Ribbed belts link the rollers of a conveyor along one side. Hands reach in there to straighten loads, so the places where a belt runs onto a roller must be covered from above. 200 a year.

Datum: conveyor's centre; x along it, y towards the belt side, z from the floor.

- Belts: y = 301.5 to 317.5, top at z = 548.7. The outermost rollers' axes are at x = ±396.
- Loads travel on z = 550, out to y = 301.
- Side rail: inner face at y = 322, with M3 threads at x = ±110 and ±385, z = 566.
- Screw heads, 9.5 mm across, stand on that face at x = 344 and 364, z = 565.
- Two round sensors, 12 mm across, stick out of that face to y = 317 at x = ±297, z = 580. A code reader at x = 332 to 372 hangs in to y = 305, from z = 634 up.
- Two sliding carriers, 24 mm wide, at x = ±264, move in y and reach y = 320; their arms pass over the belts from z = 551 up.
- It must come off with the conveyor in place, to change a belt.

An angle does it: one leg on the rail, one over the belts. I cut it by laser from 1.5 mm 5052, bend it once and powder coat it.

The flat leg lies at z = 551, which leaves 2.3 mm over the belts, and ends at y = 302, just outside the widest load. It has to stop there, because its top stands 2.5 mm above the rollers. At 802 mm long it reaches 5 mm past the last axes, beyond the point where the belt runs on.

The carriers need their way through, so two notches 30 mm wide cut the flat leg and the lowest 7 mm of the upright one. With a carrier fully out, 0.5 mm remain to the upright leg. That is tight, and it depends on the guard lying flat against the rail.

Two 10.5 mm holes clear the screw heads. Four M3 screws hold it, reached from inside with the guides drawn in; it then comes out inward and up.

The part in FreeCAD (millimetres):

```python
"""Belt guard."""

import math
import FreeCAD as App
import Part
from FreeCAD import Vector

X = Vector(1, 0, 0)
Y = Vector(0, 1, 0)
BOTH = (1, -1)
CLEAR = {3: 3.4, 4: 4.5, 5: 5.5, 6: 6.6, 8: 9, 10: 11}  # ISO 273, medium
COLUMN_T = 1.5
ROLLER_PITCH = 88
DECK_RAIL_Y = 322
MAST_X, MAST_FEET = 352, [(-8, 565), (12, 565)]  # the screw heads on the rail: x from MAST_X, and z
GUARD_Z, GUARD_SCREW_X, GUARD_SCREW_Z = 551, (-385, -110, 110, 385), 566
CROSS_X = 415
GUIDE_Y = 301
WIDTH_X = 3 * ROLLER_PITCH


def holes(points, way, d, depth):
    """Round holes that reach depth to each side of their points."""
    return [Part.makeCylinder(d / 2, 2 * depth, Vector(*p) - way * depth, way) for p in points]


def block(x, y, z):
    """A box between two values on each axis."""
    return Part.makeBox(x[1] - x[0], y[1] - y[0], z[1] - z[0], Vector(x[0], y[0], z[0]))


def angle_profile(x, y, z, y_end, z_end, t, radius):
    """The section at x of a sheet bent at the sharp outer corner y, z; radius is that of the inside of the bend."""
    outer = radius + t
    cy, cz = y - outer, z + outer
    c = math.sqrt(0.5)

    def line(a, b):
        return Part.LineSegment(Vector(x, *a), Vector(x, *b)).toShape()

    def bend(r):
        return Part.Arc(Vector(x, cy + r, cz), Vector(x, cy + r * c, cz - r * c), Vector(x, cy, cz - r)).toShape()

    return Part.Face(Part.Wire([
        line((y, z_end), (y, cz)),
        bend(outer),
        line((cy, z), (y_end, z)),
        line((y_end, z), (y_end, z + t)),
        line((y_end, z + t), (cy, z + t)),
        bend(radius),
        line((y - t, cz), (y - t, z_end)),
        line((y - t, z_end), (y, z_end)),
    ]))


y, x = DECK_RAIL_Y, CROSS_X - 14
guard = angle_profile(-x, y, GUARD_Z, GUIDE_Y + 1, GUARD_Z + 22, COLUMN_T, radius=2).extrude(X * (2 * x))
cuts = [block((s * WIDTH_X - 15, s * WIDTH_X + 15), (GUIDE_Y, y + 1), (GUARD_Z - 1, GUARD_Z + 7)) for s in BOTH]
cuts += holes([(u, y, GUARD_SCREW_Z) for u in GUARD_SCREW_X], Y, CLEAR[3], 2)
cuts += holes([(MAST_X + u, y, z) for u, z in MAST_FEET], Y, 10.5, 2)
guard = guard.cut(cuts).removeSplitter()

result = guard
Part.show(result)
```
